Where a climbing robot's drive module hangs on its hinge, four M8 screws pass right through the module and would pull its two side plates together, so something between them must hold the plates apart and join them stiffly. The plates' inner faces lie 39 mm to each side of the module's middle plane, and the screws stand on a 48 mm circle at 45°, each tightened to about 15 kN; turning on the spot also puts up to 250 N m of reversing bending on the joint. The place is enclosed but not dry, and 60 sets of plates are joined a year.

Clamped plates want a stiff column right round the screws, so I make one thick tube in place of four small sleeves. It is 78 mm long, 64 mm outside and 32 mm inside. The 48 mm screw circle then runs through the middle of the wall, and each 9 mm hole keeps 3.5 mm of metal on both sides.

Its end face has 2060 mm² within the broken edge. The screws press it with 60 kN, or 29 MPa. Bending of 250 N m adds or takes away about 12 MPa at the rim, so the faces never part and the screws don't feel the full reversal.

At these stresses 6061-T6 does, and the piece weighs about 0.45 kg. It is turned from bar in two chuckings, which gives two flat, parallel ends. The holes are drilled in a jig, the outer edges are broken by 0.5 mm, and the tube is anodised black against damp.

The model, in CadQuery:

```python
"""Module spacer."""

import cadquery as cq

CLEARANCE = {2: 2.4, 2.5: 2.9, 3: 3.4, 4: 4.5, 5: 5.5, 6: 6.6, 8: 9, 10: 11, 12: 13.5}  # ISO 273 medium
SIDE_X = 39
FORK_PILOT = 30
CROSS_CIRCLE = 48
STUB_FLANGE = (68, 10)

result = (
    cq.Workplane("XY")
    .cylinder(2 * SIDE_X, (STUB_FLANGE[0] - 4) / 2)
    .edges("%CIRCLE")
    .chamfer(0.5)
    .faces(">Z")
    .workplane(origin=(0, 0, SIDE_X))
    .hole(FORK_PILOT + 2)
    .polarArray(CROSS_CIRCLE / 2, 45, 360, 4)
    .hole(CLEARANCE[8])
)
```
